- Top cover of the camera ring on a patrol robot's mast; it leads from the wide ring to the narrow column above.
- Datum: the mast's axis, at the height of the ring's top edge.
- Below: a band of 3 mm sheet, its outside 133 mm from the axis at the sides, 138 in front and 148 behind, corners R55. With its four cameras it weighs about 0.6 kg and hangs from this part.
- Above: a square column cover, 158 mm outside, 3 mm wall, corners R22. Its foot stands 28 mm above the datum.
- All these covers are lowered over the mast together, past a plate 144 mm square with R22 corners.
- Spills and daily wiping with alcohol-free disinfectant.
- 120 a year.

This is a shallow tray turned over, which suits thermoforming: one simple tool, 4 mm ABS sheet, then a router trims the foot and cuts the hole. Forming stretches about 735 cm² of sheet to 920 cm², so 4 mm thins to about 3.2 mm on average; 3 mm sheet would end at 2.4 mm. The average alone doesn't secure the 3 mm wall drawn. Over a raised tool the flat top, about 575 cm², would stay near 4 mm and leave 160 cm² of sheet for the 345 cm² of bevel and sides, which would end at about 1.9 mm. So the tool is hollow: the sheet touches it first at the foot, which stays thick, and the outside comes true to the band. The bevel fills last and may still fall under 3 mm; the first cap formed is to be sawn through and measured there, and thicker sheet taken if it does.

The side walls lean in 0.06 per mm, about 3.4°, so the cap leaves its tool. A 15 mm bevel joins them to the top. It spares the sheet one sharp right-angled corner, where it would thin most, and sheds water outward.

The foot follows the band's outline and wall, so the two edges meet face to face for bonding along about 1 m.

The hole in the top is 151 mm square. That passes the 144 mm plate with 3.5 mm on every side. It is also 1 mm smaller than the column's inside, so the column's wall stands on the cap all round.

CAD program (CadQuery, mm):

```python
"""Ring cap. z is counted from the floor, so the brief's datum lies at z = 974; the front looks to -y."""

import math
import cadquery as cq

FAR = 700
WALL = 3
MAST_X = 133
MAST_REAR = 148
RING_FRONT = 138
MAST_R = 55
RING_TOP = 974
CAP_TOP = 1002
COLUMN_R = 22
CAP_HOLE = 151
LEAN = 0.06


def reach(at, z, inset=0):
    """How far a leaning wall stands from the middle at a height, or a wall parallel to it further in."""
    return at - LEAN * (z - RING_TOP) - inset * math.hypot(1, LEAN)


def prism(plane, left, right, low, high, inset=0):
    """The outline between two leaning walls, drawn out both ways along the plane's normal."""
    return (
        cq.Workplane(plane)
        .polyline([
            (-reach(left, low, inset), low),
            (reach(right, low, inset), low),
            (reach(right, high, inset), high),
            (-reach(left, high, inset), high),
        ])
        .close()
        .extrude(FAR, both=True)
    )


def cap_body(inset=0):
    """A solid between four leaning walls, with round corners and a chamfered top."""
    low, high = RING_TOP - 10, CAP_TOP - inset
    return (
        prism("YZ", RING_FRONT, MAST_REAR, low, high, inset)
        .intersect(prism("XZ", MAST_X, MAST_X, low, high, inset))
        .edges("not(<Z or >Z)")
        .fillet(MAST_R - inset)
        .faces(">Z")
        .edges()
        .chamfer(15 - 0.55 * inset)
    )


outer, inner = cap_body(), cap_body(WALL)
below = cq.Workplane("XY", origin=(0, 0, RING_TOP - 50)).box(FAR, FAR, 50, centered=(True, True, False))
hole = (
    cq.Workplane("XY", origin=(0, 0, CAP_TOP - WALL))
    .box(CAP_HOLE, CAP_HOLE, WALL, centered=(True, True, False))
    .edges("|Z")
    .fillet(COLUMN_R - WALL)
)

result = outer.cut(inner).cut(below).cut(hole)
```
